A small door for mice slides up and down in front of a housing, and its two edges need guiding. Design the piece that guides one edge; the same piece must serve both sides.

Measure from the door's vertical centre line, the housing's front face and the housing's foot. The door leaf is 32 mm wide and 3 mm thick, with its mid-plane 3 mm in front of the face. It spans heights 2 to 73 mm when open and 35 to 106 mm when shut. The housing has M2 threads 19.3 mm from the centre line, at heights 42 and 54 mm. Its flat face ends 23 mm from the centre line, where the rounded corner begins, and 58 mm up.

Near the top only about 0.25 N is left to lift the leaf, so it must not bind. A mouse pushing on the shut leaf loads one end of the guide with about 3.3 N, square to the leaf. Dust and urine get in, and nobody will oil it. Yearly need: 360.

With 0.25 N to spare, low friction decides the material. Acetal slides dry and stands urine. At 360 a year I mill it from a block rather than pay for a mould.

The groove is 3.6 mm wide for the 3 mm leaf, so each face has 0.3 mm. It is 2 mm deep, and the leaf enters it by 1.7 mm, which leaves another 0.3 mm at the edge. That play lets dust fall through and forgives a slightly crooked screw.

The guide is 20 mm long, from height 38 to 58 mm. The leaf fills the whole groove at both ends of its stroke, so it never has to find its way back in.

The outer lip is 1.7 mm thick. With 3.3 N at its tip, spread over 5 mm of length, it sees 3.3 x 2 / (5 x 1.7² / 6) = 2.7 MPa, which is little for acetal. Two 2.4 mm holes, 12 mm apart, take the M2 screws. The piece is symmetrical end to end, so it fits either side when turned round.

The part in CadQuery (millimetres):

```python
"""Leaf guide. The leaf's edge runs in its groove, which faces -x, toward the door's centre line.
The origin lies on the housing's front face, midway between the two screws: 19.3 from the centre line and 48 above the foot.
y runs along the height, and z away from the housing."""

import cadquery as cq

SIDES = (-1, 1)
CLEARANCE = {2: 2.4, 2.5: 2.9, 3: 3.4, 4: 4.5}  # ISO 273 medium

WALL = 3
SLEEVE = (40, 50)
LEAF_X = 23
LEAF_PLAY = 0.3
GUIDE = (6.5, 6, 20)
GUIDE_PITCH = 12
GUIDE_LIP = 2

GUIDE_HOLES = [(0, s * GUIDE_PITCH / 2) for s in SIDES]
GUIDE_GROOVE = [LEAF_X - SLEEVE[0] / 2 + s * (WALL / 2 + LEAF_PLAY) for s in SIDES]

height, half, end = GUIDE[0], GUIDE[1] / 2, GUIDE[2] / 2
guide = (
    cq.Workplane("XZ")
    .polyline([
        (half, 0),
        (half, height),
        (-half - GUIDE_LIP, height),
        (-half - GUIDE_LIP, GUIDE_GROOVE[1]),
        (-half, GUIDE_GROOVE[1]),
        (-half, GUIDE_GROOVE[0]),
        (-half - GUIDE_LIP, GUIDE_GROOVE[0]),
        (-half - GUIDE_LIP, 0),
    ])
    .close()
    .extrude(end, both=True)
    .faces(">Z")
    .workplane(origin=(0, 0, height))
    .pushPoints(GUIDE_HOLES)
    .hole(CLEARANCE[2])
)

result = guide
```
